Please do the small part that sits on top of each drone propeller, under the heads of its screws. The propeller is fibre-filled plastic, and bare screw heads would sink into it.

Its hub is flat, 30 mm across and 4.5 mm thick. Two M3 cap screws, with heads 5.5 mm across, stand 10 mm either side of the axis and go through the hub into the motor. A 10 mm shaft collar centres the propeller and ends 0.5 mm below the hub's top face. The motor turns at up to 6,900 rpm with 1.3 N m and 56 N of thrust, outdoors in chemical mist. Your part mustn't upset the balance. We need 1,600 a year.

A plain flat disc does the job. It is 30 mm across, the same as the hub. Its thickness spreads each screw's force at about 45 degrees, from a ring 5.5 mm across under the head to one 9.5 mm across on the plastic. That is about four times the area; the rest of the disc carries little. Being round, with its holes opposite each other, it adds no imbalance by design.

I cut it by laser from 6061-T6 sheet, then tumble and anodise it against the mist. It is 2 mm thick, a usual stock thickness; 1.9 mm isn't one, and would give the screws only 0.1 mm more hold in the motor. No bending or machining follows, which keeps 1,600 a year cheap. The screw holes are 3.4 mm and leave 3.3 mm of metal to the rim. The collar ends below the hub's face, so the disc lies flat on the plastic and clamps it rather than the shaft. There is a 6 mm hole in the middle.

The part in CadQuery (millimetres):

```python
"""Propeller cap."""

import cadquery as cq

CLEAR = {2.5: 2.9, 3: 3.4, 4: 4.5, 5: 5.5, 6: 6.6}  # ISO 273 medium
PROP_SCREW_X = 10
PROP_CAP_D, PROP_CAP_T, PROP_CAP_BORE = 30, 2, 6  # stock sheet

cap = (
    cq.Workplane("XY")
    .circle(PROP_CAP_D / 2)
    .circle(PROP_CAP_BORE / 2)
    .pushPoints([(-PROP_SCREW_X, 0), (PROP_SCREW_X, 0)])
    .circle(CLEAR[3] / 2)
    .extrude(PROP_CAP_T)
)

result = cap
```
